The frame of a small outdoor robot needs a cross member at the top of its front and rear ends. One design serves both.

Datum: middle of the member, on its top face.
- It stands on 25 mm square steel posts centred at x = ±252.5. The front one has a third post at x = 0.
- Two 25 mm square rails butt against its inner side at x = ±127.5, with their tops level. The wheel springs push each rail end up with as much as 500 N.
- Round pads, 32 mm across, stand on top at x = ±206 in front and ±248 at the rear, 5 mm off the centre line. Each brings up to 200 N, up or down.
- At the rear, a panel's flange is held by M6 screws from above at x = ±60, with no access from below.
- Rain and condensation reach it, and no water may stay inside.
- 300 a year.

The rails bend the member between its posts, so it needs depth and an easy weld to square neighbours. I use the same 25 × 25 mm tube, 1.5 mm thick, sawn to 530 mm so that its ends finish flush with the posts' outer sides.

Two 9 mm holes in the top wall at ±60 take blind rivet nuts, because nobody can hold a nut inside. They are also the weakest section, with a modulus of about 750 mm³. The worst case is the rear member, which has no middle post. With all loads upward it sees (500 × 125 + 200 × 4.5) / 750 = 85 MPa. S235 yields at 235.

Both members get these holes, so there is one piece to saw and drill and no left-over type. Two 5 mm holes in the lower wall at ±230 let water out just inside the posts, at the lowest face.

The model, in build123d:

```python
"""Top beam. The origin is in the middle of the tube's section, 12.5 mm below the datum on its top face."""

from build123d import *

CLEAR = {3: 3.4, 4: 4.5, 5: 5.5, 6: 6.6, 8: 9}  # ISO 273 clearance holes
SIDES = (1, -1)
FLOOR_Z = 106
TUBE, TUBE_WALL, TUBE_R, ACCESS_D, WEEP_D = 25, 1.5, 2.5, 12, 5
RIVET_HOLE, RIVET_HEAD = 9, 1.5
SIDE_X = 252.5
BEAM_Y = 328
FRAME_TOP = 295
IMPACT_L = 150
FRAME_LOW = FLOOR_Z + RIVET_HEAD  # underside of the frame's lower tubes; this beam does not use it
SIDE_SCREWS, POST_WEEP, TOP_WEEP, RAIL_WEEP = (215, 290), 321, 230, 280
WELL_SCREW_Y = 135
WELL_SCREW_X = 160
BELLY_SCREW_X = 55
STOP_BAR_SCREW = 50
BATTERY_TRAY_SCREW = 124
STRAP_SCREW_X = 92
SHELF_SCREW_Y = (-150, 0, 150)
PANEL_TOP_SCREW = 60


def both_ways(*places):
    return [side * x for x in places for side in SIDES]


def tube_holes(under=(), over=(), screws=(), weeps=(), post_weeps=()):
    """Diameter, wall (1 the upper, -1 the lower) and place of each hole: for rivet nuts, for screws with a way for the driver below them, and for water."""
    kinds = ((RIVET_HOLE, -1, under), (RIVET_HOLE, 1, over), (CLEAR[6], 1, screws), (ACCESS_D, -1, screws), (WEEP_D, -1, [*weeps, *post_weeps]), (WEEP_D, 1, post_weeps))
    return [(d, wall, x) for d, wall, places in kinds for x in places]


TUBES = {
    "Side rail": (2 * BEAM_Y + TUBE, tube_holes(under=both_ways(WELL_SCREW_Y, *SIDE_SCREWS), post_weeps=both_ways(POST_WEEP))),
    "Cross tube": (2 * SIDE_X - TUBE, tube_holes(under=both_ways(WELL_SCREW_X, BELLY_SCREW_X), over=both_ways(STRAP_SCREW_X), weeps=[0])),
    "Battery rail": (BEAM_Y - TUBE, tube_holes(under=[0], screws=both_ways(BATTERY_TRAY_SCREW))),
    "Impact beam": (IMPACT_L, tube_holes(under=both_ways(STOP_BAR_SCREW), post_weeps=[0])),
    "Frame post": (FRAME_TOP - FRAME_LOW - 2 * TUBE, []),
    "Top beam": (2 * SIDE_X + TUBE, tube_holes(over=both_ways(PANEL_TOP_SCREW), weeps=both_ways(TOP_WEEP))),
    "Top rail": (2 * BEAM_Y - TUBE, tube_holes(over=SHELF_SCREW_Y, weeps=both_ways(RAIL_WEEP))),
}


def frame_tube(length, holes):
    with BuildPart() as tube:
        with BuildSketch(Plane.YZ):
            RectangleRounded(TUBE, TUBE, TUBE_R)
            RectangleRounded(TUBE - 2 * TUBE_WALL, TUBE - 2 * TUBE_WALL, TUBE_R - TUBE_WALL, mode=Mode.SUBTRACT)
        extrude(amount=length / 2, both=True)
        for d, wall, x in holes:
            with Locations((x, 0, wall * TUBE / 2)):
                Hole(d / 2, 2 * TUBE_WALL)
    return tube.part


result = frame_tube(*TUBES['Top beam'])
```
